Each arm of a drone pulls out of its body, and its wiring parts with it. Design the arm's half of that joint, 1200 a year. Distances count outward from the body stub's end. The body's half has a face at 17.5, a bore of 42.5 mm there that narrows inward by 0.6 degrees a side, a floor at -7, and a 26 mm island in the middle, up to 15.4. A pointed key, 4 wide, stands at the top of the bore from the floor to 7, reaching in to radius 17.85. A threaded collar draws this half against the face; it is 46.4 clear at its thread and 43.2 at its lip. The arm's tube has a 39 mm bore, starts at 20.6 and has four 2.7 mm holes at 40, at its top, bottom and both sides. Two 5 mm contacts sit at (±5, -2) and two 2.8 mm ones at (±2.5, 5.5), y up. This half's pins reach in to 8.5, and the body's sockets open at 16.4. The joint bears 19 N m in rain.

It has to hold bare contacts apart, carry bending and repeat closely, so I mould it in 30% glass-filled nylon.

A flange 46 mm across and 3 mm thick meets the body's face. The collar clamps it, and it takes the 19 N m. A spigot runs 24 mm into the bore with 0.25 mm play on diameter, following its taper. It backs the flange up when that gives, and shrouds the pins when the arm is off. Its slot flares at the mouth, so the key turns a slightly twisted arm upright before the pins enter.

The same 3 mm wall carries the contacts. On it a rim of 20.4 mm holds an O-ring of 2.5 mm cord. The island closes the gap to 2.1 mm, a squeeze of 16%, and as a face seal it neither drags nor traps air.

Behind the flange a shank is bonded into the tube as far as 46. Four inner bosses give the M2.5 screws about 4.3 mm of thread.

CAD program (CadQuery, mm):

```python
"""Plug. The arm's half of a coupling. Its flange carries the bending; its spigot backs that up and shrouds the pins and the O-ring."""

import math
import cadquery as cq

DRAFT = math.tan(math.radians(0.6))
GLUE = 0.1  # bond line
ARM_D = 40
ARM_WALL = 0.5
ARM_BORE = ARM_D - 2 * ARM_WALL
FACE_Z = 17.5  # the shoulder that the collar draws shut
SOCKET_BORE = 42.5
SOCKET_FLOOR = (-8.6, -7)
CARRIER_T = 3
KEY_W = 4
KEY_H = 14  # it has turned the arm upright before the pins find their sockets
KEY_LEAD = (1.5, 2.5)  # the key's point and the slot's flare, a side and along: an arm that is 8 degrees off finds its way
KEY_PLAY = 0.1
SPIGOT_PLAY = 0.25  # on the diameter; the flange squares the arm
SPIGOT_TIP = -6.5
SPIGOT_WALL = 1.9
PLUG_FLANGE_D = 46
PLUG_BACK = 46
SHANK_WALL = 1.5
BOSS_W = 5
BOSS_T = 4.7
ROOT_R = 0.6  # inside corners of the mouldings
LEAD = 0.5  # lead-in chamfers
O_RING_SEAT = (20.4, 1.2, 1.7)  # the rim that it is stretched onto: diameter, wall, height
TUBE_SCREW = (2.5, 0.45, 5)  # ISO 7380 M2.5 x 5
ARM_SCREW_Z = 40
FLANGE_Z = FACE_Z + CARRIER_T
POWER_AT = ((5, -2), (-5, -2))  # plus, minus
SIGNAL_AT = ((2.5, 5.5), (-2.5, 5.5))  # throttle, its return
POWER_CONTACT = (4, 5)  # pin and barrel of a 4 mm bullet contact
SIGNAL_CONTACT = (2, 2.8)  # the same of a 2 mm one
CONTACT_PLAY = 0.1  # they are potted in a jig, which lines them up


def turned(*points):
    """A half section (radius, height), revolved about z. A third number rounds that corner."""
    outline = [point[:2] for point in points]
    section = cq.Sketch().polygon(outline + outline[:1])
    for r, z, radius in (point for point in points if len(point) == 3):
        section = section.reset().vertices(cq.selectors.NearestToPointSelector((r, z, 0))).fillet(radius)
    return cq.Workplane("XZ").placeSketch(section.reset()).revolve(360, (0, 0, 0), (0, 1, 0))


def screw_bosses(outside, root, end):
    """Four ribs inside a sleeve of that outer radius, for the radial screws; they narrow from root to end."""
    lean = abs(end - root) * DRAFT
    sections = [
        cq.Workplane("XY", origin=(outside - BOSS_T + less, 0, z))
        .rect(BOSS_T - 1.2 - less, BOSS_W - 2 * less, centered=(False, True))
        .val()
        for z, less in ((root, 0), (end, lean))
    ]
    boss = cq.Workplane(obj=cq.Solid.makeLoft(sections))
    return [boss.rotate((0, 0, 0), (0, 0, 1), 90 * k) for k in range(4)]


def key_block(*stations):
    """The key or its slot, at twelve o'clock. stations: (height, width) from the socket's floor up."""
    inner = SOCKET_BORE / 2 - SPIGOT_WALL - 1.5
    sections = []
    for z, width in stations:
        less = (z - SOCKET_FLOOR[1]) * DRAFT
        sections.append(
            cq.Workplane("XY", origin=(0, inner + less, z))
            .rect(width - 2 * less, SOCKET_BORE / 2 + LEAD - inner, centered=(True, False))
            .val()
        )
    return cq.Workplane(obj=cq.Solid.makeLoft(sections, True))


def bore_r(z):
    """The socket's bore, which narrows by its draft; the spigot follows it."""
    return SOCKET_BORE / 2 - (FACE_Z - z) * DRAFT


SHANK_R = ARM_BORE / 2 - GLUE


def plug_body():
    """The plug without its screw holes."""
    spigot = lambda z: bore_r(z) - SPIGOT_PLAY / 2
    tail, inner = SHANK_R - (PLUG_BACK - FLANGE_Z) * DRAFT, SHANK_R - SHANK_WALL
    shroud, slot = spigot(SPIGOT_TIP) - SPIGOT_WALL, KEY_W + 2 * KEY_PLAY
    seat, wall, high = O_RING_SEAT[0] / 2, *O_RING_SEAT[1:]
    plug = turned((0, FACE_Z), (seat - wall, FACE_Z), (seat - wall, FACE_Z - high), (seat, FACE_Z - high), (seat, FACE_Z),
                  (shroud - (FACE_Z - SPIGOT_TIP) * DRAFT, FACE_Z, ROOT_R), (shroud, SPIGOT_TIP), (spigot(SPIGOT_TIP) - LEAD, SPIGOT_TIP),
                  (spigot(SPIGOT_TIP + 1), SPIGOT_TIP + 1), (spigot(FACE_Z), FACE_Z), (PLUG_FLANGE_D / 2, FACE_Z), (PLUG_FLANGE_D / 2, FLANGE_Z),
                  (SHANK_R, FLANGE_Z), (tail, PLUG_BACK - LEAD), (tail - LEAD, PLUG_BACK),
                  (inner + (PLUG_BACK - FLANGE_Z) * DRAFT, PLUG_BACK), (inner, FLANGE_Z, ROOT_R), (0, FLANGE_Z))
    for boss in screw_bosses(SHANK_R, FLANGE_Z - LEAD, PLUG_BACK):
        plug = plug.union(boss)
    plug = plug.cut(key_block((SPIGOT_TIP, slot + 2 * KEY_LEAD[0]), (SPIGOT_TIP + KEY_LEAD[1], slot), (SOCKET_FLOOR[1] + KEY_H + LEAD, slot)))
    for places, (_, barrel) in ((POWER_AT, POWER_CONTACT), (SIGNAL_AT, SIGNAL_CONTACT)):
        holes = (
            cq.Workplane("XY", origin=(0, 0, FACE_Z - 0.5))
            .pushPoints(places)
            .circle((barrel + CONTACT_PLAY) / 2)
            .extrude(CARRIER_T + 1)
        )
        plug = plug.cut(holes)
    return plug


plug = plug_body()
screw_hole = cq.Workplane("YZ", origin=(SHANK_R, 0, ARM_SCREW_Z)).circle(TUBE_SCREW[0] / 2).extrude(-(BOSS_T + 1))
for k in range(4):
    plug = plug.cut(screw_hole.rotate((0, 0, 0), (0, 0, 1), 90 * k))

result = plug
```
